Upper half of a child's two-stick transmitter. Datum: midway between the sticks on the seam plane, y away from the pilot, z up, mm.
- Seam outline shared with the lower shell: 110 × 77, with two grips toward the pilot. The lower shell has a rebate 1.05 inside its edge, 1.4 deep, leaning in 6°.
- Sticks pivot at (±26.3, 0, 7.2) and tilt 25° each way. Each carries a dome of 12 radius and a 5.2 stem.
- Radio board: top at z 1.2, 2 mm screws at (±38, −14.5) and (±9, −3), entering 4.4 above it.
- Lower-shell posts bear at z 3, with 2 mm screws at (±41, −38) and (±9.5, 8.5).
- Buttons, 10 × 5.5, at (±26.3, −20), tops at z 15; flanges 12.4 × 7.9 end at z 10.4.
- A lamp under (14.3, −20.5) must show.
- Falls of 1 m at 83 g.
- 200,000 yearly.

The domes set the deck's height. With the deck at z 17.5 mm and a 1.5 mm wall, the lower edge of an 18 mm well lies 12.6 mm from the pivot, so the dome passes with 0.6 mm to spare. The deck is a raised slot shape, 82 × 24 mm, blended into the shell, with a bezel round each well.

Injection-moulded ABS suits a large visible shell that must match its partner along the seam. A lip 1.3 mm deep leans in 6° like the rebate, so it finds its way in on assembly and draws from the mould.

Eight 4 mm bosses take the screws, four down to the board and four down to the posts. Each is cored up to near the wall, which limits sink marks.

The button guides are 10.4 × 5.9 mm, 0.2 mm clear all round, and end at z 10.8 mm. That leaves 0.4 mm over each flange, so a button never presses its switch at rest. A 1.4 mm hole shows the lamp.

The part in CadQuery (millimetres):

```python
"""Top shell."""

import math
import cadquery as cq

TX_WALL = 1.5
LIP_H = 1.3
LIP_OUT = 1.15
LIP_T = 1.05
LIP_LEAN = 6
CROWN_Z = 15
SEAM_LINE = (
    ((0, -33), (0, -11), 0.20, 11),
    ((10.5, -34.8), (8, -11), 0.19, 10),
    ((19, -40.5), (15, -11), 0.17, 7.5),
    ((26, -49), (21, -11), 0.12, 5),
    ((32, -56), (25.5, -11), 0.09, 4),
    ((39, -59), (29, -11), 0.08, 3.6),
    ((47, -57), (32, -10.7), 0.08, 3.5),
    ((53, -50.5), (34.5, -10), 0.09, 3.4),
    ((55.2, -39), (37, -8.5), 0.12, 3.3),
    ((53.6, -21), (39.5, -5), 0.18, 3.3),
    ((49.5, -3), (40, 0.5), 0.26, 3.8),
    ((44, 10), (38, 7), 0.30, 4.4),
    ((32.5, 16.8), (29.5, 10.7), 0.30, 4.6),
    ((17, 18), (15, 10.5), 0.30, 4.4),
    ((0, 18), (0, 10.5), 0.30, 4.4),
)
LEVELS = (0, 0.18, 0.36, 0.53, 0.67, 0.78, 0.86, 0.92, 0.965, 1)
STAGE_L, STAGE_W, STAGE_Z, STAGE_FOOT, STAGE_LEAN = 82, 24, 17.5, 11, 14  # the raised stick deck
STAGE_EDGE, STAGE_BLEND = 0.9, 2
STICK_X, WELL_D, WELL_RIM_D, BEZEL_D, BEZEL_H = 26.3, 18, 19.6, 22.2, 1.1
PIVOT_Z = 7.2
MODULE_BELOW = 6
BUTTON_Y = -20
BUTTON_L = 10
BUTTON_W = 5.5
BUTTON_TOP = 15
DISH_RIM, DISH_Z, GUIDE_Z = 1.0, 12.7, 10.8
LAMP_AT, LAMP_HOLE = (14.3, -20.5), 1.4
RADIO_TOP = PIVOT_Z - MODULE_BELOW
RADIO_SCREWS = ((-38, -14.5), (38, -14.5), (-9, -3), (9, -3))
SHELL_SCREWS = ((-41, -38), (41, -38), (-9.5, 8.5), (9.5, 8.5))
PILOT = 1.6
BOSS_D = 4
PILOT_ENDS = (12.7, 12.7, 16, 16, 9.8, 9.8, 16, 16)  # each boss is cored up to the wall
POST_TOP = 3


def tan(degrees):
    return math.tan(math.radians(degrees))


def peg(at, d, z0, z1, draft=0.0):
    """A round pin of diameter d at z0 that widens by its draft toward z1."""
    base = cq.Vector(*at, z0)
    wider = d / 2 + (z1 - z0) * tan(draft)
    return cq.Solid.makeCone(d / 2, wider, z1 - z0, base) if draft else cq.Solid.makeCylinder(d / 2, z1 - z0, base)


def shell_point(station, level):
    """A point of the top shell, from the seam (level 0) to the crown (1)."""
    last = len(SEAM_LINE) - 1
    station %= 2 * last
    seam, end, lean, full = SEAM_LINE[min(station, 2 * last - station)]
    share = lean * level + (1 - lean) * max(level, 0) ** full
    x, y = (a + (b - a) * share for a, b in zip(seam, end))
    return cq.Vector(x if station <= last else -x, y, level * CROWN_Z)


def closed_spline(points):
    edge = cq.Edge.makeSpline(points, periodic=True, parameters=list(range(len(points) + 1)))
    return cq.Wire.assembleEdges([edge])


def shell_body(wall=0.0):
    """The pillow of the shell, lofted through its contours; with a wall, the room in it, which narrows at the seam and runs on past it."""
    count, rings = 2 * (len(SEAM_LINE) - 1), []
    for level in LEVELS:
        ring = []
        for k in range(count // 2, count // 2 + count):
            p = shell_point(k, level)
            if wall:
                along = shell_point(k + 1, level) - shell_point(k - 1, level)
                up = shell_point(k, level + 0.01) - shell_point(k, level - 0.01)
                inward = cq.Vector(0, 0, 1).cross(along).normalized()
                p = p - along.cross(up).normalized() * wall
                p = p + inward * ((LIP_OUT + LIP_T - wall) * max(1 - level / LEVELS[3], 0) ** 1.5)
                if level == 0:
                    p = cq.Vector(p.x, p.y, -LIP_H - 0.2)
                elif level == 1:
                    p = cq.Vector(p.x, p.y, CROWN_Z - wall)
            ring.append(p)
        rings.append(closed_spline(ring))
    return cq.Solid.makeLoft(rings)


def seam_band(inward, z0, z1, draft):
    """All that lies so far inside the shells' seam at z0, narrowing by its draft toward z1."""
    count, rings = 2 * (len(SEAM_LINE) - 1), []
    seam = closed_spline([shell_point(k, 0) for k in range(count // 2, count // 2 + count)]).Edges()[0]
    steps = [k / (3 * count) for k in range(3 * count)]
    for z in (z0, z1):
        shift = inward + abs(z - z0) * tan(draft)
        rings.append(closed_spline([
            seam.positionAt(t) + cq.Vector(0, 0, 1).cross(seam.tangentAt(t)) * shift + cq.Vector(0, 0, z)
            for t in steps
        ]))
    return cq.Solid.makeLoft(rings, True)


def stage_body(wall=0.0):
    """The raised deck round the sticks."""
    foot = STAGE_FOOT - 1.4 * wall
    grow = 2 * ((STAGE_Z - foot) * tan(STAGE_LEAN) - wall / math.cos(math.radians(STAGE_LEAN)))
    return (
        cq.Workplane("XY", origin=(0, 0, foot))
        .slot2D(STAGE_L + grow, STAGE_W + grow)
        .extrude(STAGE_Z - wall - foot, taper=STAGE_LEAN)
        .faces(">Z").edges().fillet(0.6 if wall else STAGE_EDGE)
    )


def button_plan(z, more):
    r = 2 + 0.6 * more
    return (
        cq.Workplane("XY", origin=(0, 0, z))
        .pushPoints([(-STICK_X, BUTTON_Y), (STICK_X, BUTTON_Y)])
        .rect(BUTTON_L + 2 * more - 2 * r, BUTTON_W + 2 * more - 2 * r)
        .offset2D(r)
    )


def make_top_shell():
    bosses = [(at, RADIO_TOP) for at in RADIO_SCREWS] + [(at, POST_TOP) for at in SHELL_SCREWS]
    room = cq.Workplane(obj=shell_body(TX_WALL)).union(stage_body(TX_WALL))
    for at, z in bosses:
        room = room.cut(peg(at, BOSS_D, z, STAGE_Z, 0.6))
    room = room.cut(button_plan(GUIDE_Z, 2.4).extrude(STAGE_Z - GUIDE_Z, taper=-1))  # button guides

    bezel = (
        cq.Workplane(obj=cq.Solid.makeCone(BEZEL_D / 2, WELL_RIM_D / 2 + 0.55, BEZEL_H))
        .faces(">Z").edges().fillet(0.7)
    )
    well = (
        cq.Workplane("XZ")
        .polyline([
            (0, -3), (WELL_D / 2, -3), (WELL_D / 2, -1.1),
            (WELL_RIM_D / 2, BEZEL_H), (WELL_RIM_D / 2, BEZEL_H + 1), (0, BEZEL_H + 1),
        ])
        .close()
        .revolve(360, (0, 0, 0), (0, 1, 0))
    )

    shell = (
        cq.Workplane(obj=shell_body())
        .union(stage_body())
        .faces("%BSPLINE").edges().filter(lambda e: e.Center().z > STAGE_FOOT)
        .fillet(STAGE_BLEND)
        .union(cq.Workplane(obj=seam_band(LIP_OUT, 0, -LIP_H, LIP_LEAN)))
        .cut(room)
    )
    for x in (-STICK_X, STICK_X):  # a raised bezel round each well
        shell = shell.union(bezel.translate((x, 0, STAGE_Z))).cut(well.translate((x, 0, STAGE_Z)))
    shell = (
        shell.cut(button_plan(DISH_Z, DISH_RIM).extrude(2.6, taper=-15))
        .cut(button_plan(GUIDE_Z - 1, 0.2).extrude(BUTTON_TOP - GUIDE_Z))
        .cut(peg(LAMP_AT, LAMP_HOLE, GUIDE_Z, STAGE_Z))
    )
    for (at, z), end in zip(bosses, PILOT_ENDS):
        shell = shell.cut(peg(at, PILOT + 0.06, z - 0.5, end, -0.55))
    return shell


result = make_top_shell()
```
